Each end of a small belt conveyor's roller is held to the bed's side by one of these, 160 a year in all. The roller is 50 mm in diameter; its axis lies 29 mm beyond the bed's end and 25 mm below the bed's top, and its axle has an M5 thread in the end, flush with the bed's side. The bed is 60 mm high, with two M5 threads in its side at axle height, 36 and 76 mm in from the end. A fence on the same side begins 100 mm in from the end. The fitter must be able to move each axle end 2 mm either way along the belt, to make it run true. The drive pulls with up to 240 N. It sits inside one of each belt's two rollers, a drum motor, whose 12 mm axle must not turn under the 6 N m that this pull makes.

This is a flat link between an axle and a bed, loaded in its own plane, so it is laser-cut from 4.76 mm 6061-T6. Nothing is machined afterwards.

The plate is 150 x 48 mm with 6 mm corners. Its height stays within the bed's 60 mm. At the outer end it reaches 25 mm past the axle, as far as the roller, and so covers nearly all of the roller's end face. At the inner end it stops 96 mm in from the bed's end, which leaves 2 mm to the fence when it is shifted fully inward.

The axle's screw has a plain 5.5 mm hole, so only grip keeps the drum motor's axle from turning. Tightened to 5.5 N m, an M5 screw of class 8.8 presses with about 5500 N; at a friction of 0.15 and a mean radius of 4.5 mm each end bears 3.7 N m, and the two bear 7.4 against 6. That margin is too thin: even with a torque wrench the press can fall short by a quarter, which leaves 5.6 N m, and the axle could turn. The drum motor's two axle screws must therefore be of class 10.9, tightened to 8 N m. They press with about 8000 N and bear 10.8 N m together, or 8.1 with a quarter lost. Each has a washer, so that its head does not sink into the aluminium, and is set with a torque wrench and threadlocker. The two bed screws have slots with 4 mm between their end centres, which gives the 2 mm of tracking each way. With forty millimetres between those screws, their 0.5 mm of play lets the plate tilt by 0.7 degrees while it is moved. That is still about 1 mm up or down at the axle, so the fitter sets the plate's top edge parallel to the bed's before tightening. The screws' grip then holds the setting.

CAD program (CadQuery, mm):

```python
"""Roller plate. The origin is its middle, 21 mm in from the bed's end at axle height; x runs outward along the belt, and z = 0 lies on the bed's side."""

import cadquery as cq

CLEAR = {3: 3.4, 4: 4.5, 5: 5.5, 6: 6.6, 8: 9}  # ISO 273 clearance holes

CHEEK_PLATE = (150, 48, 4.76)
TRACKING = 4
CHEEK_PLATE_HOLES = (-55, -15, 50)  # two screws into the bed, then the roller's axle

plate = (
    cq.Workplane("XY")
    .box(*CHEEK_PLATE, centered=(True, True, False))
    .edges("|Z")
    .fillet(6)
)
plate = plate.cut(
    cq.Workplane("XY")
    .pushPoints([(x, 0) for x in CHEEK_PLATE_HOLES[:2]])
    .slot2D(TRACKING + CLEAR[5], CLEAR[5])
    .extrude(CHEEK_PLATE[2])
)
plate = plate.cut(
    cq.Workplane("XY")
    .center(CHEEK_PLATE_HOLES[2], 0)
    .circle(CLEAR[5] / 2)
    .extrude(CHEEK_PLATE[2])
)

result = plate
```
